We need 60,000 threaded inserts a year for the top of an epoxy busbar post, three to a post. Each takes one M10 bolt that clamps the bar.

Datum is the centre of the top face, with depths downward. The inserts stand in a row at 0 and ±23 mm, mouths flush with the face. The resin core is 80 mm across there; keep 9 mm of resin between neighbours and to its side. Bolts enter 15 to 19 mm and are tightened with 20 N m, which gives 10 kN of pull. In a short circuit one insert may take 8 kN sideways.

A straight 2 mm copper wire runs along the row at depth 42 and is soldered to all three, so that one without a bolt stays at the bar's voltage.

The inserts are live at 23.4 kV. Earthed metal begins at depth 254, and 190 mm of solid resin must lie between. Liquid resin surrounds the inserts during moulding and must stay out of the threads.

With inserts 23 mm apart and 9 mm of resin between them, 14 mm is the most the diameter can be. I turn 14 mm C360 brass bar down to 13.5. The wall round the thread is then 65 mm², or 155 MPa at 10 kN, well under the yield of about 290.

Length spreads the side force: 8,000 / (13.5 x 50) = 12 MPa on the resin on average. It also makes room for each job in turn. First come 20 mm of full thread in a blind hole, with a knurl outside against the torque. Then, in solid metal past the drill point, a waist 10 mm across lets the resin grip against pull. Last comes the 2.1 mm cross hole for the wire, drilled in a jig. It lies beyond the waist, so it weakens neither that nor the threaded wall.

The hemispherical tip and the waist's 1.5 mm lips keep the field low. The tip is turned in a second set-up and leaves 204 mm of resin to earthed metal.

CAD program (build123d, mm):

```python
"""Small insert."""

from math import radians, tan
from types import SimpleNamespace
from build123d import *

M10 = SimpleNamespace(d=10, pitch=1.5, depth=20, drill_depth=27)  # ISO 261, for the busbar's bolts
TAP_LEAD = 2.5  # pitches of run-out past the depth of full thread
MOUTH_CHAMFER = 0.25
DRILL_ANGLE = 118
SMALL_BUSH = SimpleNamespace(thread=M10, d=13.5, length=50, knurl=(4, 26), grooves=(36,), groove_r=6, groove_depth=1.75)  # places count from the mouth; the knurl is to be rolled, but its band is drawn plain
LIP_R = 1.5  # rounds the grooves' edges against discharge and cracks
LINK_HOLE_D = 2.1
LINK_DEPTH = 42  # under the top face


def tap_depth(thread):
    return thread.depth + TAP_LEAD * thread.pitch


def point_length(drill_d):
    return drill_d / 2 / tan(radians(DRILL_ANGLE / 2))


def tapped_hole(thread):
    """The room of a countersunk blind thread, mouth down on z = 0."""
    r, drill_d = thread.d / 2, thread.d - thread.pitch
    with BuildPart() as hole:
        with BuildSketch(Plane.XZ):
            Polygon((0, 0), (r + MOUTH_CHAMFER, 0), (r, MOUTH_CHAMFER), (r, tap_depth(thread)),
                    (drill_d / 2, tap_depth(thread)), (drill_d / 2, thread.drill_depth),
                    (0, thread.drill_depth + point_length(drill_d)), align=None)
        revolve(axis=Axis.Z)
    return hole.part


def bush_blank(size):
    """The outside of a bush, with ring grooves and a domed tip, mouth down on z = 0."""
    r = size.d / 2
    with BuildPart() as blank:
        with BuildSketch(Plane.XZ) as section:
            with BuildLine():
                side = Polyline((0, size.length), (0, 0), (r, 0), (r, size.length - r))
                RadiusArc(side @ 1, side @ 0, -r)
            make_face()
            with Locations([(r - size.groove_depth + size.groove_r, z) for z in size.grooves]):
                Circle(size.groove_r, mode=Mode.SUBTRACT)
            fillet(section.vertices().filter_by(lambda v: size.knurl[1] < v.Y < size.grooves[-1] + size.groove_r), LIP_R)
        revolve(axis=Axis.Z)
    return blank.part


def tapped_bush(size):
    with BuildPart() as bush:
        add(bush_blank(size))
        add(tapped_hole(size.thread), mode=Mode.SUBTRACT)
    return bush.part


with BuildPart() as insert:
    add(tapped_bush(SMALL_BUSH))
    with BuildSketch(Plane.XZ), Locations((0, LINK_DEPTH)):
        Circle(LINK_HOLE_D / 2)
    extrude(amount=SMALL_BUSH.d, both=True, mode=Mode.SUBTRACT)

result = insert.part
```
